A monitor hangs in front of two posts, with valves and electronics behind it. One part joins them all. Datum: monitor centre, seen from the front; x right, z up, in mm.

- Posts: 40 wide, centred at x ±180, with vertical slots for M6 screws.
- Monitor: 2.8 kg, screen 412 x 234, M4 screws from behind at x ±37.5, z ±37.5. Its back is flat over 270 x 161 and slopes away beyond that, which leaves 9 at the posts' M6 screws for their heads.
- Valves, screwed on from behind, M4: (-142, -30), (-78, -30), (-132, 42), (-108, 54).
- Circuit board, M3 studs from behind: x 76 and 144 at z ±60, and (144, 16).
- Cable clamp, M3 from behind: (49, ±65).
- These screws and studs enter 4 to 4.5 and must not touch the monitor.
- A hand may push the screen with 50 N.
- Five a year.

All the neighbours meet in one plane, so a flat plate is enough. It is 400 x 140 mm: flush with the posts' outer sides, and just high enough for the clamp's screws at ±65 mm.

Thickness follows from the threads. Screws and studs enter up to 4.5 mm, so 5 mm holds them and keeps their ends out of the monitor's flat back. It is also stiff enough. A 50 N push midway between the posts gives 50 x 360 / 4 = 4,500 N mm, or about 8 MPa, and bends the plate by 0.5 mm. A push at the screen's side, 206 mm out, adds half of 50 x 206 = 10,300 N mm. That makes 9,650 N mm, or about 17 MPa, where the sheet yields at about 190. The screen's side then gives way by 1.1 mm, and a corner by 1.5 mm, as the plate twists too.

Aluminium 5052 sheet is cut to its outline by laser. The edges are broken on the router, because hands reach round the plate, and the M3 and M4 threads are drilled and tapped. Post and VESA holes stay plain, at 6.6 and 4.5 mm. The four M6 screws sit at z ±55 mm, near the upper and lower edges, against tilting.

The part in CadQuery (millimetres):

```python
"""Monitor plate, drawn lying flat: x is right, y is the brief's z, and z runs from the posts' face at 0 to the monitor's back at 5."""

import cadquery as cq

CLEAR = {2.5: 2.9, 3: 3.4, 4: 4.5, 5: 5.5, 6: 6.6, 8: 9}
PROFILE = 40
FRAME_X = 500
FRAME_W = 400
POST_X = (FRAME_X - (FRAME_W - PROFILE) / 2, FRAME_X + (FRAME_W - PROFILE) / 2)
TOP_RAIL_SCREWS = tuple(x - FRAME_X for x in POST_X)
PLATE_H, PLATE_T = 140, 5
PLATE_SCREWS = [(x, z) for x in TOP_RAIL_SCREWS for z in (-55, 55)]
VESA = [(x, z) for x in (-37.5, 37.5) for z in (-37.5, 37.5)]  # VESA 75
MANIFOLD_AT = (-110, -30)
MANIFOLD_SCREWS = (-32, 32)
DUMP_AT, DUMP_SCREWS = (-110, 48), ((-22, -6), (2, 6))
BOARD_AT = (104, 0)
BOARD_HOLES = [(x, y) for x in (-40, 28) for y in (-60, 60)] + [(-40, 16)]
CLAMP_X = 49
CLAMP_SCREWS = (-65, 65)


def shifted(places, du, dv):
    return [(u + du, v + dv) for u, v in places]


PLATE_M4 = [(MANIFOLD_AT[0] + x, MANIFOLD_AT[1]) for x in MANIFOLD_SCREWS] + shifted(DUMP_SCREWS, *DUMP_AT)
PLATE_M3 = shifted([(-x, y) for x, y in BOARD_HOLES], *BOARD_AT) + [(CLAMP_X, z) for z in CLAMP_SCREWS]

plate = (
    cq.Workplane("XY")
    .box(FRAME_W, PLATE_H, PLATE_T, centered=(True, True, False))
    .edges("|Z")
    .fillet(4)
)
for d, places in ((CLEAR[6], PLATE_SCREWS), (CLEAR[4], VESA), (4, PLATE_M4), (3, PLATE_M3)):
    plate = plate.faces(">Z").workplane(origin=(0, 0, PLATE_T)).pushPoints(places).hole(d)

result = plate
```
